This housing carries a 2 kW servo motor from its mounting face, 4,000 a year, hosed down (IP65) and up to 100 °C warm, with 1200 N across the shaft 43.5 mm ahead, 497 N rearward and 48 N m of holding torque. Measured rearward from the mounting face, it mates with a machine (114.3 mm h7 pilot, 4 mm high; four M12 on a 200 mm circle at 45°, tightened from behind), a 62 x 6 shaft seal from -3, an 80 x 18 bearing from 6 with a retainer on four M4 (90 mm circle, 45°), a steel stator 166.22 mm across from 32 to 67, and a rear shield at 110 with a 168.9 mm spigot and eight M8 at (±50, ±80) and (±80, ±50). On top, 90 mm above the axis, stands a 46.5 x 68 mm lead box centred at 70, with four M3 at ±19.5 across and ±30.5 along; three leads rise at 77.8 and a plug passes at 94. Under the box go an M4 earth screw at 51, 8.5 mm right of the middle as seen from the rear, and on the middle at 47 an M4 set screw that clocks the stator. An M8 lifting eye stands in the flange's top at 10.5, 45 mm left of the middle.

Bearing, stator and shield must share one axis, so I cast one body and turn those three seats from the rear. A thick flange and bearing boss beside thin walls need feeding, hence A356 in a steel gravity die.

The stator bore is 166 mm, which leaves 0.22 mm of interference. Aluminium outgrows steel by 0.0016 mm/K here, so 0.09 mm remains at 100 °C. The wall round the stack is about 6.6 mm at its thinnest.

The flange is 20 mm thick. Behind it each corner is cut back to 60.5 mm from the axis, so M12 socket heads and their key go in from the rear. Eight ribs tie the bearing boss to the outer wall. The boss ends 0.1 mm short of the bearing, so the retainer clamps the ring.

The top pad is milled level at 90 mm, with one window for the leads and one for the plug. The M3 holes there are blind, so no water follows a screw.

CAD program (CadQuery, mm):

```python
"""Housing.

z = 0 is the mounting face; z runs along the shaft's line, toward the rear, and y points up.
A size that ends in _AT is a station: millimetres behind the mounting face.
"""

import math
import cadquery as cq

SIDE = 180
AXIS_HEIGHT = SIDE / 2
FLANGE_T = 20
FLANGE_R = 23
MOUNT_PCD, MOUNT_D = 200, 13.5  # 180 mm servo flange, Asian pattern, for four M12 bolts
PILOT_D, PILOT_H = 114.3, 4  # the same standard's pilot, h7
NOTCH = 60.5  # from the axis to the walls of the corner recesses
NOTCH_R = 11
LOBE_R = 3
FLANGE_EDGE = 0.5
RIM_EDGE = 0.3
MOUNT_SINK_D = MOUNT_D + 2 * RIM_EDGE
SEAM_AT = 110
REAR_AT = 127
BOLT_NEAR, BOLT_FAR = 50, 80
BOLTS = [(sx * x, sy * y) for x, y in ((BOLT_NEAR, BOLT_FAR), (BOLT_FAR, BOLT_NEAR)) for sx in (-1, 1) for sy in (-1, 1)]
FRONT_EYE = (-45, 10.5)
EYE_THREAD, EYE_DRILL = 15, 17  # for the 13 mm shank of a DIN 580 eye
POURED = 1.2
BODY_DRAFT = 0.5  # the long sides lean in toward the seam
DRAFT, CORE_DRAFT = 1.2, 2
BORE_DRAFT = 1
METRIC = {2.5: (0.45, 2.9, 4.5, 2), 3: (0.5, 3.4, 5.5, 2.5), 4: (0.7, 4.5, 7, 3), 5: (0.8, 5.5, 8.5, 4), 8: (1.25, 9, 13, 6), 12: (1.75, 13.5, 18, 10)}
DRILL_POINT = 140
MOUTH = 0.2  # countersink at tapped holes
FRONT_BEARING = (40, 80, 18)
FRONT_BEARING_AT = 6
RETAINER_AT = FRONT_BEARING_AT + FRONT_BEARING[2]
BOSS_AT = RETAINER_AT - 0.1  # the outer ring stands proud of its boss, so the retainer clamps it
RETAINER_PCD = 90
RETAINER_THREAD = (10, 12.5)  # depth of thread and drill, blind in the boss
SUNK_FACE_D, SUNK_FACE_AT = 104, 1 - PILOT_H  # so that a hub drawn against the shaft's shoulder runs clear
SEAL_D, SEAL_W, SEAL_AT = 62, 6, SUNK_FACE_AT  # type A, 40 x 62 x 6, its lip toward the gearbox
SHEET_T, SHEETS = 0.35, 100
CORE_AT, CORE_L = 32, SHEETS * SHEET_T
STATOR_D = 166
CLOCK_AT = 47
FRONT_WALL, BOSS_D, RIB_W, RIB_TOP_AT, RIBS = 7, 91, 4, 17, 8
RECESS_IN, RECESS_OUT, RECESS_AT = 78, 102, 1.5
SEAL_STOP_D, RELIEF_D, RELIEF_AT, SHOULDER_D, LEAD_IN_D = 56, 71, 4.5, 161, 167
SPIGOT_D = 169
SPIGOT_SEAT_AT = 102.5
BOLT_THREAD = (19, 23)
WINDOW_W, WINDOW_L, WINDOW_AT, WINDOW_R = 28, 11, 76.5, 5.5
PLUG_WINDOW, PLUG_WINDOW_AT = (24, 14), 93
EARTH = (8.5, 51)  # x and station of the earth screw
PEDESTAL_AT = 70
FOOT_THREAD = (6, 7)  # depth of thread and drill in the housing; blind, so that no water follows a screw
PEDESTAL_SCREWS = [(x, y) for x in (-19.5, 19.5) for y in (-30.5, 30.5)]
SEAT_HEIGHT, SEAT_W, SEAT_FLANK = AXIS_HEIGHT, 51, 45  # a cast pad with sloping flanks on the leaning top, milled level with the flange


def lean(length, angle):
    return length * math.tan(math.radians(angle))


def polar(radius, angle):
    return (radius * math.cos(math.radians(angle)), radius * math.sin(math.radians(angle)))


def circle_of(count, diameter, start):
    return [polar(diameter / 2, start + 360 * k / count) for k in range(count)]


def at(z):
    """A workplane across the shaft's line."""
    return cq.Workplane("XY", origin=(0, 0, z))


def turned(*corners):
    """Half a section, from corners (radius, z), revolved about the shaft's line."""
    return cq.Workplane("XZ").polyline(corners).close().revolve(360, (0, 0, 0), (0, 1, 0))


def drill_point(d):
    return lean(d / 2, 90 - DRILL_POINT / 2)


def tap_drill(d):
    return round((d - METRIC[d][0]) * 20 + 0.4) / 20


def tapped_holes(places, d, thread, drill=None):
    """Cutters for tapped holes down from the points of a workplane; without a drill depth they go through."""
    r, core = d / 2, tap_drill(d) / 2
    bottom = [(core, -thread), (core, -drill), (0, -drill - drill_point(2 * core))] if drill else [(0, -thread)]
    cutter = turned((0, 0), (r + MOUTH, 0), (r, -MOUTH), (r, -thread), *bottom).val()
    return places.eachpoint(lambda loc: cutter.moved(loc), useLocalCoordinates=True)


def on_top(x, station, height):
    """A workplane that faces up, in the frame of a piece on the shaft's line."""
    return cq.Workplane(cq.Plane(origin=(x, height, station), xDir=(1, 0, 0), normal=(0, 1, 0)))


def body_outline():
    """The square with its four corner recesses."""
    return (
        cq.Sketch()
        .rect(SIDE, 2 * NOTCH)
        .rect(2 * NOTCH, SIDE)
        .clean()
        .vertices(">X or <X or >Y or <Y")
        .fillet(LOBE_R)
        .reset()
        .vertices(cq.selectors.BoxSelector((-NOTCH - 1, -NOTCH - 1, -1), (NOTCH + 1, NOTCH + 1, 1)))
        .fillet(NOTCH_R)
        .reset()
    )


MOUNT_HOLES = circle_of(4, MOUNT_PCD, 45)
RETAINER_HOLES = circle_of(4, RETAINER_PCD, 45)
SEAT_STOCK = POURED + lean(SEAM_AT - FLANGE_T, BODY_DRAFT)


def housing_casting():
    """Parted behind the flange, with stock on the faces that are machined."""
    mouth, front, boss = SEAM_AT + POURED, -PILOT_H - POURED, BOSS_AT + POURED
    seat, relief, waist, seal = (d / 2 - POURED for d in (FRONT_BEARING[1], RELIEF_D, SEAL_STOP_D, SEAL_D))

    flange = (
        cq.Workplane("YX", origin=(0, 0, FLANGE_T))
        .placeSketch(cq.Sketch().rect(SIDE, SIDE).vertices().fillet(FLANGE_R).reset())
        .extrude(FLANGE_T + POURED, taper=DRAFT)
    )
    body = at(FLANGE_T).placeSketch(body_outline()).extrude(mouth - FLANGE_T, taper=BODY_DRAFT)
    pilot = turned((0, 0), (PILOT_D / 2 + POURED + 0.3, 0), (PILOT_D / 2 + POURED, front), (0, front))

    # the pad for the pedestal, with full stock at its low end
    pad_top = SEAT_HEIGHT + SEAT_STOCK
    pad_foot = SEAT_W / 2 + lean(5 - SEAT_STOCK, 90 - SEAT_FLANK)
    pad_crest = pad_foot - lean(5, 90 - SEAT_FLANK)
    pad = (
        at(FLANGE_T)
        .polyline([(-pad_foot, pad_top - 5), (pad_foot, pad_top - 5), (pad_crest, pad_top), (-pad_crest, pad_top)])
        .close()
        .extrude(mouth - FLANGE_T, taper=BODY_DRAFT)
    )

    # the room for the stator, round the bearing boss
    room = (
        turned(
            (0, mouth), (SHOULDER_D / 2 + lean(mouth - CORE_AT, BORE_DRAFT), mouth), (SHOULDER_D / 2, CORE_AT),
            (SHOULDER_D / 2 - lean(CORE_AT - FRONT_WALL, CORE_DRAFT), FRONT_WALL),
            (BOSS_D / 2 + lean(boss - FRONT_WALL, CORE_DRAFT), FRONT_WALL), (BOSS_D / 2, boss), (0, boss),
        )
        .faces("<Z").edges(cq.selectors.RadiusNthSelector(-1)).fillet(3)
        .faces("<Z").edges(cq.selectors.RadiusNthSelector(0)).fillet(2)
    )

    # ribs, and posts for the retainer's screws
    ribs = (
        at(FRONT_WALL - 1)
        .polarArray((BOSS_D + SHOULDER_D) / 4, 0, 360, RIBS)
        .rect((SHOULDER_D - BOSS_D) / 2 + 4, RIB_W + 1)
        .extrude(RIB_TOP_AT - FRONT_WALL + 1, taper=CORE_DRAFT)
    )
    post = cq.Solid.makeCone(5.2, 4.5, boss - FRONT_WALL + 1)
    posts = at(FRONT_WALL - 1).pushPoints(RETAINER_HOLES).eachpoint(lambda loc: post.moved(loc), useLocalCoordinates=True)

    # seats of bearing and seal
    seats = turned(
        (0, boss), (seat, boss), (seat - 0.6, FRONT_BEARING_AT + POURED), (relief, FRONT_BEARING_AT + POURED), (relief - 0.2, RELIEF_AT + POURED),
        (waist, RELIEF_AT + POURED), (waist - 0.2, SEAL_AT + SEAL_W - POURED), (seal - 0.4, SEAL_AT + SEAL_W - POURED), (seal, front), (0, front),
    )

    # four pockets core out the pilot
    pocket_outlines = (
        cq.Sketch()
        .circle(RECESS_OUT / 2)
        .circle(RECESS_IN / 2, mode="s")
        .rect(RECESS_OUT + 2, RIB_W, mode="s")
        .rect(RIB_W, RECESS_OUT + 2, mode="s")
        .vertices()
        .fillet(3)
        .reset()
    )
    pockets = at(front).placeSketch(pocket_outlines).extrude(RECESS_AT - front, taper=5)

    return flange.union(body).union(pilot).union(pad).cut(room).union(ribs).union(posts).cut(seats).cut(pockets)


PILOT_CUT = [(PILOT_D / 2 - 0.5, -PILOT_H), (PILOT_D / 2, 0.5 - PILOT_H), (PILOT_D / 2, 0)]
SEAL_CUT = [
    (SUNK_FACE_D / 2 + RIM_EDGE, -PILOT_H), (SUNK_FACE_D / 2, RIM_EDGE - PILOT_H), (SUNK_FACE_D / 2, SUNK_FACE_AT),
    (SEAL_D / 2 + 0.3, SUNK_FACE_AT), (SEAL_D / 2, SUNK_FACE_AT + 0.8), (SEAL_D / 2, SEAL_AT + SEAL_W), (SEAL_STOP_D / 2, SEAL_AT + SEAL_W),
]
SPIGOT_CUT = [(SPIGOT_D / 2 + 0.6, SEAM_AT), (SPIGOT_D / 2, SEAM_AT - 1.6), (SPIGOT_D / 2, SPIGOT_SEAT_AT), (LEAD_IN_D / 2, SPIGOT_SEAT_AT - 1)]
STATOR_CUT = [(LEAD_IN_D / 2, CORE_AT + CORE_L + 1.2), (STATOR_D / 2, CORE_AT + CORE_L + 0.2), (STATOR_D / 2, CORE_AT), (SHOULDER_D / 2 - 0.5, CORE_AT)]
BEARING_CUT = [
    (FRONT_BEARING[1] / 2 + 0.5, BOSS_AT), (FRONT_BEARING[1] / 2, BOSS_AT - 0.8), (FRONT_BEARING[1] / 2, FRONT_BEARING_AT),
    (RELIEF_D / 2, FRONT_BEARING_AT), (RELIEF_D / 2, RELIEF_AT), (SEAL_STOP_D / 2, RELIEF_AT),
]


def make_housing():
    housing = housing_casting()

    # mounting face, pilot and seal seat
    housing = housing.cut(turned(
        (0, -10), (SIDE, -10), (SIDE, 0), *PILOT_CUT[::-1], *SEAL_CUT, (SEAL_STOP_D / 2, RETAINER_AT), (0, RETAINER_AT),
    ))
    # rear face, seats of shield, stator and bearing
    housing = housing.cut(turned(
        (0, REAR_AT), (SIDE, REAR_AT), (SIDE, SEAM_AT), *SPIGOT_CUT, *STATOR_CUT, (BOSS_D / 2 + 6, CORE_AT), (BOSS_D / 2 + 6, BOSS_AT), *BEARING_CUT, (0, RELIEF_AT),
    ))
    # the rim of the mounting face, outside the pilot
    housing = (
        housing.edges()
        .filter(lambda e: abs(e.Center().z) < 0.01 and e.Center().Length > PILOT_D / 2)
        .chamfer(FLANGE_EDGE)
    )
    for side in (cq.Workplane("YX"), at(FLANGE_T)):
        housing = housing.copyWorkplane(side).pushPoints(MOUNT_HOLES).cskHole(MOUNT_D, MOUNT_SINK_D, 90, FLANGE_T)
    housing = housing.cut(tapped_holes(at(BOSS_AT).pushPoints(RETAINER_HOLES), 4, *RETAINER_THREAD))
    housing = housing.cut(tapped_holes(at(SEAM_AT).pushPoints(BOLTS), 8, *BOLT_THREAD))

    # level seat of the pedestal, with windows for the leads and for the brake's plug
    housing = housing.cut(
        cq.Workplane("XY").box(2 * SIDE, 10, SIDE, centered=(True, False, False)).translate((0, SEAT_HEIGHT, 0))
    )
    housing = housing.cut(on_top(0, WINDOW_AT, SEAT_HEIGHT).slot2D(WINDOW_W, WINDOW_L).extrude(-9))
    housing = housing.cut(
        on_top(0, PLUG_WINDOW_AT, SEAT_HEIGHT).rect(*PLUG_WINDOW).extrude(-9).edges("|Y").fillet(WINDOW_R)
    )
    housing = housing.cut(tapped_holes(on_top(0, PEDESTAL_AT, SEAT_HEIGHT).pushPoints(PEDESTAL_SCREWS), 3, *FOOT_THREAD))
    housing = housing.cut(tapped_holes(on_top(*EARTH, SEAT_HEIGHT), 4, 9))
    housing = housing.cut(tapped_holes(on_top(0, CLOCK_AT, SEAT_HEIGHT), 4, 9))
    return housing.cut(tapped_holes(on_top(*FRONT_EYE, AXIS_HEIGHT), 8, EYE_THREAD, EYE_DRILL))


result = make_housing()
```
